This frame forms the front of a restaurant robot's head and holds its face glass. The datum is the middle of the glass's front face, with depths measured backward. The glass is 320 × 224 mm with rounded sides, 2 mm thick, and lies on foam tape. A display of 268 × 158 mm is stuck behind its middle, and a camera lens of 16 mm diameter stands in a 16.4 mm hole in it, flush with its front, 95 mm above the centre. A steel plate lies 16 mm deep, with 4.5 mm holes at 85 mm to each side and 87 mm above and below the centre. The rear cover meets the frame 38 mm deep, where the head is 338 mm wide and 242 high. Guests push the head with up to 75 N, and temperature may fall by 40 K. No fixing may show from the front. We need 3,000 a year.

The frame must protect the glass's edge and hold it without cracking it. It is moulded in white ABS, 2.5 mm thick, and widens steadily from the face to the rear cover, so it leaves the mould without slides.

The glass lies in a recess whose floor is 2.5 mm deep, 2 mm for the glass and 0.5 for its foam tape, so the rim stands 1.5 mm above the glass to take knocks. With a floor only 2 mm deep, the tape would lift the glass and leave 1 mm of rim. The ledge under the tape is about 2.5 mm thick, like the walls. In 40 K of cooling, ABS shrinks about 0.9 mm more than glass over 320 mm, or 0.45 a side. The recess leaves 0.8 mm a side, which also covers the moulding's scatter.

Behind the glass, an opening of 270 × 160 mm clears the display and a 17 mm hole clears the lens. The glass's own hole leaves the lens only 0.2 mm a side, less than the glass's play in the recess, so a stepped plug must centre it on the frame's hole while the glass is stuck down. Four cored bosses reach back to the steel plate and take screws from behind, so a push goes into the plate. The gate is under the chin.

The model, in build123d:

```python
"""Head surround."""

import math
from bisect import bisect
from itertools import accumulate
from build123d import *

Z = Vector(0, 0, 1)
SIDES = (1, -1)
THIN = 2.5  # wall
LIP = 1.5
FACE_PLAY = 0.8
FACE_W, FACE_H, FACE_FULL, FACE_T = 320, 224, 3.15, 2
TAPE_T = 0.5  # foam tape under the glass
HEAD_PART = -38
BEZEL = [(-46, 9.3), (HEAD_PART, 9), (-20, 7.8), (-4, 5.4), (0.4, 4), (LIP, 2)]  # z, beyond the glass
FACE_PANEL = (268, 158, 6)  # 11.6 inch panel
LENS_Y, LENS_D = 95, 16
HEAD_PLATE_Z = -16


def corners(w, h, x=0, y=0):
    return [(x + i * w / 2, y + j * h / 2) for j in SIDES for i in SIDES]


HEAD_BOSSES = corners(170, 174)


def curve(rows, key):
    """The row at key, on a smooth curve through the rows that never overshoots them."""
    k = min(max(bisect([r[0] for r in rows], key) - 1, 0), len(rows) - 2)

    def rate(i, j):
        i = min(max(i, 0), len(rows) - 2)
        return (rows[i + 1][j] - rows[i][j]) / (rows[i + 1][0] - rows[i][0])

    def slope(i, j):
        p, q = rate(i - 1, j), rate(i, j)
        return 2 * p * q / (p + q) if p * q > 0 else 0

    a, b = rows[k], rows[k + 1]
    h = b[0] - a[0]
    t = (key - a[0]) / h
    return [(1 + 2 * t) * (1 - t) ** 2 * a[j] + t * t * (3 - 2 * t) * b[j] + h * t * (1 - t) * ((1 - t) * slope(k, j) - t * slope(k + 1, j)) for j in range(1, len(a))]


def by_run(rows):
    """Rows of a dome, keyed by the distance along its profile."""
    runs = accumulate((math.hypot(b[0] - a[0], b[1] - a[1]) for a, b in zip(rows, rows[1:])), initial=0)
    return [(run, *row) for run, row in zip(runs, rows)]


def steps(first, last, count):
    return [first + (last - first) * k / count for k in range(count + 1)]


def oval(half, depth, full, turn, lean=0.0):
    """A point of a superellipse about its centre, turn degrees from the chin (-y) toward +x."""
    s, c = math.sin(math.radians(turn)), math.cos(math.radians(turn))
    r = (abs(s) ** full + abs(c) ** full) ** (-1 / full)
    return (half - lean * depth * r * c) * r * s, -depth * r * c


def skin(face, levels, turns, inset=0.0):
    """The solid behind a face, lofted through sections that lie inset from it. Less than a full turn is closed by a chord."""
    closed, wires = turns[-1] - turns[0] == 360, []
    for s in levels:
        ring = []
        for t in turns[:-1] if closed else turns:
            normal = (face(s, t + 0.2) - face(s, t - 0.2)).cross(face(s + 0.1, t) - face(s - 0.1, t)).normalized() if inset else Z
            ring.append(face(s, t) - normal * inset)
        if s in (levels[0], levels[-1]):
            ring = [Vector(p.X, p.Y, face(s, 0).Z + (inset if s == levels[0] else -inset)) for p in ring]
        edge = Edge.make_spline(ring, periodic=closed, parameters=list(range(len(turns))))
        wires.append(Wire([edge] if closed else [edge, Edge.make_line(ring[-1], ring[0])]))
    return Solid.make_loft(wires)


def dome(rows, inset, count, around=36, lean=0.0, part=(0, 1)):
    """A solid through rows of z, half width, bottom, widest line, top and fullness, over that part of its profile."""
    rows = by_run(rows)

    def face(run, turn):
        z, half, nose, mid, tail, *full = curve(rows, run)
        fore = math.cos(math.radians(turn)) > 0
        x, y = oval(half, mid - nose, full[0], turn, lean) if fore else oval(half, tail - mid, full[-1], turn, -lean)
        return Vector(x, mid + y, z)

    return skin(face, steps(part[0] * rows[-1][0], part[1] * rows[-1][0], count), steps(-177, 183, around), inset)


def pillow(rows, w, h, full):
    """Dome rows for an outline of w x h that grows by each row's second figure."""
    return [(z, w / 2 + d, -h / 2 - d, 0, h / 2 + d, full) for z, d in rows]


def bezel_skin(inset):
    return dome(pillow(BEZEL, FACE_W, FACE_H, FACE_FULL), inset, 8 if inset else 28, 40, part=(0, 0.89 if inset else 1))  # the inside ends a wall's thickness behind the recess's floor


def peg(at, way, d, length, draft=0.0):
    plane = Plane(at, z_dir=way)
    if not draft:
        return Solid.make_cylinder(d / 2, length, plane)
    return Solid.make_cone(d / 2, d / 2 + length * math.tan(math.radians(draft)), length, plane)


def bosses(points, way, length, screw=4.2):
    """Cored bosses for thread-forming screws, from their free ends toward the wall."""
    return [peg(p, way, 1.8 * screw, length, 0.6).cut(peg(p, way, round(0.78 * screw, 1), length, -0.55)) for p in points]


def face_outline(grow):
    points = [oval(FACE_W / 2 + grow, FACE_H / 2 + grow, FACE_FULL, turn) for turn in steps(-177, 183, 40)[:-1]]
    return Face(Wire([Edge.make_spline(points, periodic=True, parameters=list(range(41)))]))


def face_recess():
    return Solid.make_loft([face_outline(grow).wire().moved(Pos(0, 0, z)) for grow, z in ((FACE_PLAY, -FACE_T - TAPE_T), (FACE_PLAY + 0.2, 5))], ruled=True)


with BuildPart() as room:
    add(bezel_skin(THIN))
    add(bosses([(x, y, HEAD_PLATE_Z) for x, y in HEAD_BOSSES], Z, 12), mode=Mode.SUBTRACT)
with BuildPart() as surround:
    add(bezel_skin(0))
    split(bisect_by=Plane.XY.offset(HEAD_PART), keep=Keep.TOP)
    add(face_recess(), mode=Mode.SUBTRACT)
    add(room.part, mode=Mode.SUBTRACT)
    Box(FACE_PANEL[0] + 2, FACE_PANEL[1] + 2, 20, mode=Mode.SUBTRACT)
    add(peg((0, LENS_Y, 0), -Z, LENS_D + 1, 10), mode=Mode.SUBTRACT)

result = surround.part
```
